A field rover has a tinted acrylic window on each side of its tail. This part holds one long edge of a pane against the sheet cover behind it, without cracking the acrylic.

- Pane: 184 mm long, 3 mm thick. Cover: 1.5 mm steel.
- Two M3 screws with 5.7 mm heads pass through part, pane and cover. Measured from the pane's front corner, they sit 20 and 150 mm along and 7 mm in from the long edge.
- The opening in the cover starts 18 mm in from that edge; the part must not show in it.
- Top and bottom edges on both sides of the rover should take the same part.
- Twigs brush along it; mud, rain and vibration.
- 40 a year.

Screw heads directly on acrylic start cracks, so the clamping force has to be spread along the edge. A flat steel strip does this. I cut it by laser from 2 mm DC01, which is 2.4 times as stiff in bending as the 1.5 mm cover and so bridges the 130 mm between the screws better.

The strip is as long as the pane, 184 mm, and 14 mm wide. That puts the screws on its centreline, leaves 5.3 mm of steel on either side of each 3.4 mm hole, and stops 4 mm short of the opening. Because it is symmetrical about its long centreline, one part fits top and bottom, left and right.

The corners have a 2 mm radius. Tumbling takes off the burrs that twigs and fingers would catch, and black powder coating keeps out rust.

The model, in OpenSCAD:

```openscad
// Window rail. x runs rearward from the front of the rover's frame, so the pane's front edge is at x = 715; y = 0 is the strip's long centreline.

$fn = 96;

WINDOW_Y = [715, 899];
WINDOW_RAIL = 14;
WINDOW_SCREW_Y = [735, 865];

thickness = 2;
holes = [for (y = WINDOW_SCREW_Y) [y, 0, 3.4]];

module panel(x0, x1, y0, y1, radius = 2) {
    translate([x0 + radius, y0 + radius])
        offset(r = radius)
            square([x1 - x0 - 2 * radius, y1 - y0 - 2 * radius]);
}

module outline() {
    panel(WINDOW_Y[0], WINDOW_Y[1], -WINDOW_RAIL / 2, WINDOW_RAIL / 2);
}

linear_extrude(height = thickness)
    difference() {
        outline();
        for (h = holes)
            translate([h[0], h[1]])
                circle(d = h[2]);
    }
```
